The base carries a table grill's hot deck and houses its wiring. Datum: table top, middle of the plan; x runs lengthwise.

- Deck: four posts at x ±98, y ±72, feet at z 30. Each is 9 mm wide at the foot, widens to 12 over 40.5 mm, and takes a 3.5 mm screw from below (head 6.6). Up to 60 N each.
- Tray above: skirt 399 x 195 mm inside, lower edge at z 62.5, roof at z 70.5, about 155 °C along its sides. Air must escape beneath it.
- Thermostat bracket's tail: 10 x 1.5 mm, x 157 to 158.5, tip at z 6.5. Hold it against 37 N along x and 16 N along y. It reaches up to 102 °C in use; a fuse beside the thermostat cuts the heater at 133 °C.
- Knob: 32 mm, axis y 0, z 24, at the +x end; hub 10.5 mm. A 9 mm lamp with an 11 mm bezel sits in the same wall.
- Cord: 7 mm, at the other end, in a grommet for a 10 mm hole, with a two-screw clamp (pitch 17) and a terminal block (pitch 13).
- Four push-in feet, 12 x 1.5 mm, 5 mm stems.
- 60,000 a year.

The deck is hot but the air in the base stays near 50 °C, so a heat-stabilised, flame-retardant polypropylene will do. The tail is hotter where it touches its pocket, up to 102 °C. Its 37 N along x spread over some 38 mm², about 1 MPa, but its 16 N along y bear on the 1.5 mm edge, 2.5 mm high below the funnel: 3.75 mm², about 4.3 MPa. That is some half of the 8 MPa or so at which polypropylene yields at this heat, and it lasts only while a hand forces the knob. The fuse opens 30 K below the plastic's melting point of about 163 °C. One injection moulding, made upside down with a slide at each end, gives legs, tub and all seats.

Walls are 2.2 mm with 3° of draft. Four hollow legs joined by arches hold the tub 14.5 mm above the table. Each post drops into a 14 mm tower whose mouth opens to 12.4 mm, so the deck centres itself; a bore from below takes the screw's head. Ribs 1.2 mm thick tie the towers to the side walls, which lead the load to the legs.

The tail's pocket has 0.2 mm of play and a funnel that catches it within about 2 mm. A 1 mm baffle rises 4 mm from the base's rim; its upper 2 mm stand inside the tray's skirt, 2.7 mm off it. Air enters by 28 floor slots and leaves through that gap.

The model, in CadQuery:

```python
"""Base."""

from math import cos, radians, sin, tan
import cadquery as cq

SIDES = (-1, 1)
BASE_L, BASE_W, BASE_R, BASE_TOP = 396, 192, 15, 60.5
BAFFLE_T, BAFFLE_H = 1, 4
WALL, DRAFT = 2.2, 3
SOLE_Z, SOLE_R = 0.8, 1.5
ARCH_TOP, ARCH_X, ARCH_Y, ARCH_R, ARCH_LEAN, ARCH_BEVEL = 38, 168.5, 68, 16, 2, 2.5
TUB_L, TUB_W, TUB_Z, TUB_R = 368, 168, 14.5, 9
AXIS_Z, HOUSING_R, HOUSING_BLEND = 24, 22.5, 12
HOUSING_X = 150  # inner end of the knob housing, and of its twin for the cord
DIAL_D, DIAL_DEPTH = 35, 0.6
HUB_HOLE = 15
LAMP_Y, LAMP_Z, LAMP_D, LAMP_BEZEL, LAMP_X = -23, 47, 9, 11, 196.8
TOWER_Y, TOWER_D, TOWER_TOP, TOWER_SEAT, TOWER_BORE, TOWER_PLAY = 72, 14, 40, 30, 9, 0.2
SPACER_FOOT = 9
CROSS_T, LEAD_SLOT, LEAD_DEPTH = 1.2, 2.2, 5  # cross ribs, with slots that hold the leads
POCKET_FOOT, POCKET_FLOOR, POCKET_TOP, POCKET_WALL, POCKET_PLAY = 3.5, 4.5, 13.5, 3, 0.2  # pocket for the thermostat bracket's tail
FUNNEL_H, FUNNEL_ANGLE, LAND = 3, 32, 0.8  # mouths of pocket and towers
VENT_X, VENT_Y, VENT_L, VENT_W, VENT_PITCH, VENTS = 45, 44, 36, 3, 8, 7
PAD_X, PAD_Y, PAD_D, PAD_H, PAD_STEM = 182, 80.5, 12, 1.5, 5
CORD_D = 7
CORD_HOLE = 10
CORD_SQUEEZE = 1.5
CLAMP_X = -140
CLAMP_PITCH = 17
CLAMP_BOSS = 6
CLAMP_PILOT = 2.4
BLOCK_X = -66
POLE_PITCH = 13
SCREW_HOLE = 4.2
SCREW_X = 98
STAT_X = 158.5
HANGER_T = 1.5
TAIL_W = 10
FLOOR_Z = TUB_Z + WALL
TOWERS = [(i * SCREW_X, j * TOWER_Y) for i in SIDES for j in SIDES]
CLAMP_SCREWS = [(x, j * pitch / 2) for x, pitch in ((CLAMP_X, CLAMP_PITCH), (BLOCK_X, POLE_PITCH)) for j in SIDES]
CLAMP_Z = AXIS_Z + (CORD_D - CORD_SQUEEZE) / 2


def wall_x(z):
    """The outside of the base's end wall at height z."""
    return BASE_L / 2 - (BASE_TOP - z) * tan(radians(DRAFT))


def rounded(length, width, radius):
    """A rectangle with rounded corners."""
    return cq.Sketch().rect(length, width).vertices().fillet(radius)


def trapezoid(width, height, lean):
    """Corners of a trapezoid that narrows away from the origin; it hangs down if its height is negative."""
    end = width / 2 - abs(height) * tan(radians(lean))
    return [(-width / 2, 0), (width / 2, 0), (end, height), (-end, height)]


def cones(points, z, low, high, height):
    """Upright cones on the height z, with their lower and upper radius."""
    cone = cq.Solid.makeCone(low, high, height)
    return cq.Workplane("XY", origin=(0, 0, z)).pushPoints(points).eachpoint(lambda place: cone.moved(place), True)


def basin(length, width, radius, top, depth, slope):
    """A rounded block that narrows downward from the height top."""
    block = cq.Workplane("XY").placeSketch(rounded(length, width, radius)).extrude(depth, taper=slope)
    return block.rotate((0, 0, 0), (1, 0, 0), 180).translate((0, 0, top))


def base_form(skin):
    """The solid base, less a skin: 0 gives its outside, WALL the room in it."""
    lean, top, r = tan(radians(ARCH_LEAN)), ARCH_TOP + skin, HOUSING_R - skin
    form = basin(BASE_L - 2 * skin, BASE_W - 2 * skin, BASE_R - skin, BASE_TOP, BASE_TOP - SOLE_Z - skin, DRAFT)
    # two arches in each end, with the round housing between them
    y, z = r * cos(radians(ARCH_LEAN)), AXIS_Z - r * sin(radians(ARCH_LEAN))
    half = [(y + (top - z) * lean, top), (ARCH_Y + skin - top * lean, top), (ARCH_Y + skin, 0)]
    ends = (
        cq.Workplane("YZ", origin=(-BASE_L, 0, 0))
        .moveTo(-y, z)
        .threePointArc((0, AXIS_Z - r), (y, z))
        .polyline(half + [(-a, b) for a, b in reversed(half)], includeCurrent=True)
        .close()
        .extrude(2 * BASE_L)
    )
    ends = ends.edges("|X and >Z").filter(lambda e: abs(e.Center().y) < ARCH_Y / 2).fillet(HOUSING_BLEND + skin)
    ends = ends.edges("|X and >Z").filter(lambda e: abs(e.Center().y) > ARCH_Y - 5).fillet(ARCH_R + skin)
    form = form.cut(ends)
    # one long arch in each side
    side = (
        cq.Workplane("XZ", origin=(0, -ARCH_Y / 2, 0))
        .polyline(trapezoid(2 * (ARCH_X + skin), top, ARCH_LEAN))
        .close()
        .extrude(BASE_W)
        .edges("|Y and >Z")
        .fillet(ARCH_R + skin)
    )
    form = form.cut(side).cut(side.mirror("XZ"))
    walls = [f for f in form.faces("%PLANE").vals() if abs(f.normalAt().z + sin(radians(DRAFT))) < 1e-4]
    arches = [e for f in walls for e in f.Edges() if e.BoundingBox().zmax < top + 1 and e.Center().z > SOLE_Z + skin + 0.1]
    form = form.newObject(arches).chamfer(ARCH_BEVEL - 0.6 * skin)
    form = form.edges("<Z").fillet(SOLE_R - 0.3 * skin)
    # the tub hangs between the housings
    gap = (
        cq.Workplane("XZ", origin=(0, ARCH_Y, 0))
        .polyline(trapezoid(2 * (HOUSING_X + skin), top - 5, DRAFT))
        .close()
        .extrude(2 * ARCH_Y)
    )
    tub = basin(TUB_L - 2 * skin, TUB_W - 2 * skin, BASE_R - skin, top + 1, top + 1 - TUB_Z - skin, DRAFT)
    return form.cut(gap).union(tub.edges("<Z").fillet(TUB_R - skin))


def tower_hollows():
    """The towers are cored from below, for the heads of their screws."""
    depth = TOWER_SEAT - WALL - TUB_Z
    return cones(TOWERS, TUB_Z, TOWER_BORE / 2 + depth * tan(radians(1.5)), TOWER_BORE / 2, depth)


def pocket_hollow(z, slope):
    """Room for the bracket's tail from the height z up, widening to the pocket's top with sharp corners."""
    length, width, height = HANGER_T + 2 * POCKET_PLAY, TAIL_W + 2 * POCKET_PLAY, POCKET_TOP - z
    spread = 2 * height * tan(radians(slope))
    return (
        cq.Workplane("XY", origin=(STAT_X - HANGER_T / 2, 0, z))
        .rect(length, width)
        .workplane(offset=height)
        .rect(length + spread, width + spread)
        .loft(ruled=True)
    )


def pilot_hole(points, top, d, depth):
    """Cores of drafted holes for tapping screws, below the height top."""
    return cones(points, top - depth, d / 2 - depth * tan(radians(0.6)), d / 2, depth)


base = base_form(0).cut(base_form(WALL))

# baffle; warm air leaves between it and the tray's skirt
baffle, opening = [
    cq.Workplane("XY", origin=(0, 0, BASE_TOP))
    .placeSketch(rounded(BASE_L - 2 * skin, BASE_W - 2 * skin, BASE_R - skin))
    .extrude(BAFFLE_H, taper=taper)
    for skin, taper in ((WALL - BAFFLE_T, 1), (WALL, -1))
]
base = base.union(baffle).cut(opening)

# two cross ribs tie the towers to the side walls, which carry the deck to the legs
rib_h = TOWER_TOP - TUB_Z - WALL / 2
spread = 2 * rib_h * tan(radians(0.5))
rib = (
    cq.Workplane("XY", origin=(0, 0, TOWER_TOP - rib_h))
    .rect(CROSS_T + spread, TUB_W - 1.5 * WALL + spread)
    .extrude(rib_h, taper=0.5)
    .edges("<Z and |X")
    .chamfer(TUB_R / 2)
)
slot = (
    cq.Workplane("YZ", origin=(-CROSS_T, 0, TOWER_TOP))
    .polyline(trapezoid(LEAD_SLOT + 0.2, -LEAD_DEPTH, 1))
    .close()
    .extrude(2 * CROSS_T)
)
for y in (-POLE_PITCH, 0, POLE_PITCH):
    rib = rib.cut(slot.translate((0, y, 0)))
for side in SIDES:
    base = base.union(rib.translate((side * SCREW_X, 0, 0)))

# towers, whose sockets catch the spacers and centre the deck before the bracket's tail reaches its pocket
tower_h = TOWER_TOP - FLOOR_Z
throat = SPACER_FOOT / 2 + 2 * TOWER_PLAY
base = (
    base.union(cones(TOWERS, FLOOR_Z, TOWER_D / 2 + tower_h * tan(radians(1)), TOWER_D / 2, tower_h))
    .cut(cones(TOWERS, TOWER_TOP - FUNNEL_H, throat, TOWER_D / 2 - LAND, FUNNEL_H))
    .cut(cones(TOWERS, TOWER_SEAT, throat - TOWER_PLAY, throat, TOWER_TOP - FUNNEL_H - TOWER_SEAT))
    .cut(cq.Workplane("XY").pushPoints(TOWERS).circle(SCREW_HOLE / 2).extrude(TOWER_TOP))
    .cut(tower_hollows())
)

# pocket that takes the knob's push, pull and torque off the tray
pocket = (
    cq.Workplane("XY", origin=(STAT_X - HANGER_T / 2, 0, POCKET_FOOT))
    .rect(HANGER_T + 2 * POCKET_WALL, TAIL_W + 2 * POCKET_WALL)
    .extrude(POCKET_TOP - POCKET_FOOT, taper=0.6)
)
base = (
    base.union(pocket)
    .cut(pocket_hollow(POCKET_FLOOR, 1))
    .cut(pocket_hollow(POCKET_TOP - FUNNEL_H, FUNNEL_ANGLE))
)

# saddle for the cord, bosses for its clamp and the terminal block
saddle = (
    cq.Workplane("XY", origin=(CLAMP_X, 0, FLOOR_Z))
    .rect(0.7 * WALL, CLAMP_PITCH)
    .extrude(CLAMP_Z - CORD_D + CORD_SQUEEZE - FLOOR_Z, taper=1)
)
base = (
    base.union(saddle)
    .union(cones(CLAMP_SCREWS, FLOOR_Z, CLAMP_BOSS / 2 + 0.2, CLAMP_BOSS / 2, CLAMP_Z - FLOOR_Z))
    .cut(pilot_hole(CLAMP_SCREWS, CLAMP_Z, CLAMP_PILOT, CLAMP_Z - FLOOR_Z + 0.3 * WALL))
)

# vents
vents = [
    (i * VENT_X + (n - (VENTS - 1) / 2) * VENT_PITCH, j * VENT_Y)
    for i in SIDES for j in SIDES for n in range(VENTS)
]
base = base.cut(
    cq.Workplane("XY", origin=(0, 0, TUB_Z)).pushPoints(vents).slot2D(VENT_L, VENT_W, 90).extrude(WALL)
)

# seats of the pads
pads = cq.Workplane("XY").rarray(2 * PAD_X, 2 * PAD_Y, 2, 2)
base = base.cut(pads.circle(PAD_D / 2 + 0.3).extrude(PAD_H))
base = base.cut(pads.circle(PAD_STEM / 2).extrude(SOLE_Z + WALL))

# knob recess, lamp seat and cord hole
recess = cq.Solid.makeCone(
    DIAL_D / 2 - 0.3,
    DIAL_D / 2 + 0.3,
    2 * DIAL_DEPTH,
    cq.Vector(wall_x(AXIS_Z) - DIAL_DEPTH, 0, AXIS_Z),
    cq.Vector(cos(radians(DRAFT)), 0, -sin(radians(DRAFT))),
)
lamp = cq.Workplane("YZ", origin=(LAMP_X, LAMP_Y, LAMP_Z))
base = (
    base.cut(cq.Workplane(obj=recess))
    .cut(lamp.circle(LAMP_BEZEL / 2 + 0.2).extrude(2))
    .cut(lamp.circle(LAMP_D / 2).extrude(-3))
)
for side, d in ((1, HUB_HOLE), (-1, CORD_HOLE)):
    base = base.cut(
        cq.Workplane("YZ", origin=(side * wall_x(AXIS_Z) - 4, 0, AXIS_Z)).circle(d / 2).extrude(8)
    )

result = base
```
